Needed: 2,000 sun gears a year for the third stage of a planetary gear motor. The sun is fixed in the carrier behind it and drives three planets in front.

The datum is the front face of the carrier's disc, rearward positive. The carrier has a boss reaching to -0.7 mm and a broached spline through to 6 mm: 24 spaces, module 1, 20 degrees, shift +0.3, 23.2 mm minor and 25.18 mm major diameter. Other planets sweep across its rear face, 0.1 mm away.

The planets you drive have 24 teeth, module 1, shift -0.3, on a 24 mm radius, with faces from -14.9 to -0.9 mm. Ahead of them, at -15 mm, turns another carrier, and the two can close up by 0.2 mm. Torque is 21 Nm, 31 Nm at peak, in both directions, in grease.

One hobbing pass can make both ends, because the carrier's spline has the pitch and flanks of the gear itself. So the sun is a solid bar of 24 teeth, 20 mm long: 26.6 mm over the tips where it meshes, and topped to 25.2 mm where it is pressed into the carrier, 0.02 mm tight. The step between the two seats on the boss, with a relief groove beside it.

The rear end stops at 5.7 mm, 0.3 mm below the carrier's face, so the planets behind sweep past freely. The nose stops at -14.3 mm. That leaves 0.7 mm to the carrier ahead, more than the 0.2 mm it can close.

At peak each mesh carries 31 / (3 × 0.012) = 860 N over about 13 mm, which gives some 1,100 MPa of contact stress. I use 16MnCr5, carburised and ground.

The part in CadQuery (millimetres):

```python
"""Third sun."""

import math
import cadquery as cq

LEAD_IN = 0.5
MODULE, PRESSURE_ANGLE, SHIFT, BACKLASH, ROOT_ROUND = 1, 20, 0.3, 0.04, 0.3
THIRD_SUN, THIRD_WIDTH = 24, 14  # teeth of the sun, width of the planets
FLOAT = 0.1  # at each face of a planet
SUN_SUNK = 0.3  # a sun's rear end lies below its carrier's face, over which the planets' teeth sweep
SUN_SHORT = 0.5  # off a sun's nose: the thrust washers stop the floating stages before it touches
CARRIER_T = 6
CARRIER_BOSS_H = 0.7
WASHER_T = 0.8
RELIEF_W = 0.9


def polar(r, angle):
    return r * math.cos(math.radians(angle)), r * math.sin(math.radians(angle))


def tip_d(teeth, shift):
    return MODULE * (teeth + 2 + 2 * shift)


def involute_angle(teeth, shift, r, thinner):
    """Half the angle that a tooth spans at radius r, in degrees."""
    pitch_r, alpha = MODULE * teeth / 2, math.radians(PRESSURE_ANGLE)
    roll = math.acos(min(pitch_r * math.cos(alpha) / r, 1))
    half = MODULE * (math.pi / 4 + shift * math.tan(alpha)) - thinner / 2
    return math.degrees(half / pitch_r + math.tan(alpha) - alpha - math.tan(roll) + roll)


def tooth_gaps(teeth, shift, length):
    """What the hob takes from a blank; a tooth stands on +x."""
    pitch_r, alpha, half_pitch = MODULE * teeth / 2, math.radians(PRESSURE_ANGLE), 180 / teeth
    depth = MODULE * (1.25 - shift) - ROOT_ROUND
    side = (
        MODULE * (math.pi / 4 - shift * math.tan(alpha))
        + BACKLASH / 2
        - depth * math.tan(alpha)
        - ROOT_ROUND / math.cos(alpha)
    )
    root = []
    for lean in map(math.radians, (0, 45, 90 - PRESSURE_ANGLE)):
        across = depth * math.tan(lean) + ROOT_ROUND * math.sin(lean)
        up = pitch_r - depth - ROOT_ROUND * math.cos(lean)
        angle = math.atan2(across, up) - (depth * math.tan(lean) - side) / pitch_r
        root.append((math.hypot(across, up), math.degrees(angle)))
    start, end = root[-1][0], tip_d(teeth, shift) / 2 + 0.1
    radii = [start + (end - start) * (k / 5) ** 1.4 for k in range(1, 6)]
    flank = [root[-1]] + [(r, half_pitch - involute_angle(teeth, shift, r, BACKLASH)) for r in radii]

    left_root, right_root = [[polar(r, hand * a) for r, a in root] for hand in (1, -1)]
    left_flank, right_flank = [[polar(r, hand * a) for r, a in flank] for hand in (1, -1)]
    gap = (
        cq.Workplane("XY")
        .moveTo(*left_root[0])
        .threePointArc(left_root[1], left_root[2])
        .spline(left_flank[1:], includeCurrent=True)
        .lineTo(end + 0.5, 0)
        .lineTo(*right_flank[-1])
        .spline(right_flank[-2::-1], includeCurrent=True)
        .threePointArc(right_root[1], right_root[0])
        .close()
        .extrude(length)
        .val()
    )
    return (
        cq.Workplane("XY")
        .polarArray(0, half_pitch, 360, teeth)
        .eachpoint(lambda loc: gap.moved(loc))
    )


# z = 0 is the front face of the carrier that holds the sun
front = -(THIRD_WIDTH + FLOAT + WASHER_T) + FLOAT + SUN_SHORT
rear = CARRIER_T - SUN_SUNK
tip_r = tip_d(THIRD_SUN, SHIFT) / 2
seat_r = tip_r - 0.7 * MODULE  # a spline that is the gear's own teeth, topped
relief_r = seat_r - 0.3

gear = (
    cq.Workplane("XZ")
    .polyline(
        [
            (0, front),
            (tip_r - LEAD_IN, front),
            (tip_r, front + LEAD_IN),
            (tip_r, -CARRIER_BOSS_H),
            (relief_r, -CARRIER_BOSS_H),
            (relief_r, RELIEF_W - CARRIER_BOSS_H),
            (seat_r, RELIEF_W - CARRIER_BOSS_H),
            (seat_r, rear - LEAD_IN),
            (seat_r - LEAD_IN, rear),
            (0, rear),
        ]
    )
    .close()
    .revolve(360, (0, 0), (0, 1))
)
for length in (CARRIER_T - front, front - CARRIER_T):
    gear = gear.cut(tooth_gaps(THIRD_SUN, SHIFT, length))

result = gear
```
